Two rotors of a 27 g toy quadcopter turn anticlockwise seen from above, and each propeller has to lift about 0.11 N at 35,000 rpm for some 0.5 mN m. It sits on a plain 0.8 mm motor shaft that ends at z = 23.5 (z up from the floor), over a motor collar whose top is at z = 19.6, and its blades must stay within the height of a guard ring from z = 21.1 to 24, whose inner radius is 16.75 mm at the bottom, 17.2 mm at z = 22.7 and 18.2 mm at the top. Children will knock it against things, it should push on and pull off by hand, the shop can't fill walls under 0.7 mm, and 400,000 are needed a year.

Blades that get knocked should bend rather than snap, so this is polypropylene, injection moulded. Two blades reach a radius of 16.2 mm, about 0.7 mm short of the ring. Their chord in plan grows from 3.7 mm at 4 mm radius to 6.2 mm at 13 mm, while the angle falls from 28 to 17 degrees to suit the rising speed.

I would like them thinner, but the filling limit sets 0.75 mm, with a round nose and a tapered tail. At 35,000 rpm a blade of about 0.045 g, centred near 10 mm radius, pulls with 6 N. Over some 2.2 mm² at the root that is 3 MPa, little for this plastic.

The hub's bore is 0.79 mm, with three crush ribs on a 0.74 mm circle to grip the shaft. It is 3.2 mm deep and ends at a shoulder, which stops the hub 0.7 mm above the motor's collar. A 0.5 mm hole continues to the top.

The part in FreeCAD (millimetres):

```python
"""Propeller A. Anticlockwise from above: front right and rear left."""

import math
import FreeCAD as App
import Part
from FreeCAD import Vector

POD_TOP = 19
PROP_R = 16.2  # 0.7 clear of the duct
STATIONS = [(1, 1.3, 1.8), (4, 1.85, 2), (7, 2.4, 2.1), (10, 2.85, 2), (13, 3.1, 1.9), (16.7, 3.1, 1.7)]
TIP_CORNER = 1.8
BLADE_Z, CAMBER = 22.5, 0.4
BLADE_T = 0.75  # PP needs a wall of 0.7
AEROFOIL = [(-1, 0.25), (-0.8, 0.75), (-0.5, 0.97), (0, 1), (0.5, 1), (0.85, 0.82), (1, 0.25)]  # a tapered tail and a round nose: place along the chord, share of the thickness
HUB_R, HUB_Z, HUB_TOP = 1.85, 20.3, 25.2
HUB_BAND = (21.1, 23.9)
HUB_BORE, HUB_GRIP = 0.79, 0.74  # in the bore and over its three crush ribs: press fit for a 0.8 mm shaft
HUB_VENT = 0.5
SHAFT_OUT = 4.5
ORIGIN, UP = Vector(0, 0, 0), Vector(0, 0, 1)


def camber_point(station, hand, along, lift=0):
    """On a blade's section, from its trailing edge at -1 to its leading edge at 1; hand 1 turns anticlockwise from above."""
    r, half, rise = station
    return Vector(r, hand * half * along, BLADE_Z + rise / 2 * along + CAMBER * half / 3 * (1 - along**2) + lift)


def spline(points):
    curve = Part.BSplineCurve()
    curve.interpolate(points)
    return curve.toShape()


def blade(hand):
    sections = []
    for station in STATIONS:
        steep = math.hypot(1, station[2] / (2 * station[1]))
        upper, lower = ([camber_point(station, hand, along, way * steep * share * BLADE_T / 2) for along, share in AEROFOIL] for way in (1, -1))
        sections.append(Part.Wire([
            spline(upper),
            Part.LineSegment(upper[-1], lower[-1]).toShape(),
            spline(lower[::-1]),
            Part.LineSegment(lower[0], upper[0]).toShape(),
        ]))
    vane = Part.makeLoft(sections, True, False, False, 8)

    half_width = STATIONS[-1][1] + 0.1
    height = HUB_TOP - HUB_Z
    tip = Part.makeBox(PROP_R + 1, 2 * half_width, height, Vector(0, -half_width, HUB_Z))
    # the cylinder's seam is turned away from the tip
    tip = tip.common(Part.makeCylinder(PROP_R, height, Vector(0, 0, HUB_Z)).rotated(ORIGIN, UP, 180))
    corners = [e for e in tip.Edges if isinstance(e.Curve, Part.Line) and e.CenterOfMass.x > PROP_R - 1]
    tip = tip.makeFillet(TIP_CORNER, corners)
    return vane.common(tip)


hand = 1

bore, stop = HUB_BORE / 2, POD_TOP + SHAFT_OUT  # the shaft's end stops the hub clear of the motor's collar
outline = Part.makePolygon([Vector(x, 0, z) for x, z in [
    (HUB_R, HUB_BAND[1]), (HUB_R, HUB_BAND[0]), (HUB_R - 0.35, HUB_Z), (bore + 0.2, HUB_Z), (bore, HUB_Z + 0.3),
    (bore, stop), (HUB_VENT / 2, stop), (HUB_VENT / 2, HUB_TOP), (bore + 0.3, HUB_TOP),
]])

# the dome leaves the band along (-0.05, 1)
start, end = Vector(HUB_R, 0, HUB_BAND[1]), Vector(bore + 0.3, 0, HUB_TOP)
inward = Vector(-1, 0, -0.05).normalize()
chord = end - start
dome_r = chord.dot(chord) / (2 * chord.dot(inward))
centre = start + inward * dome_r
middle = centre + ((start + end) * 0.5 - centre).normalize() * dome_r
dome = Part.Arc(start, middle, end).toShape()

hub = Part.Face(Part.Wire(outline.Edges + [dome.copy()])).revolve(ORIGIN, UP, 360)

rib = Part.makeBox(0.2, 0.4, stop - HUB_Z - 0.4, Vector(HUB_GRIP / 2, -0.2, HUB_Z + 0.4))
ribs = [rib.rotated(ORIGIN, UP, angle) for angle in (0, 120, 240)]

vane = blade(hand)
blades = [vane, vane.rotated(ORIGIN, UP, 180)]

result = hub.multiFuse(ribs + blades).removeSplitter()
Part.show(result)
```
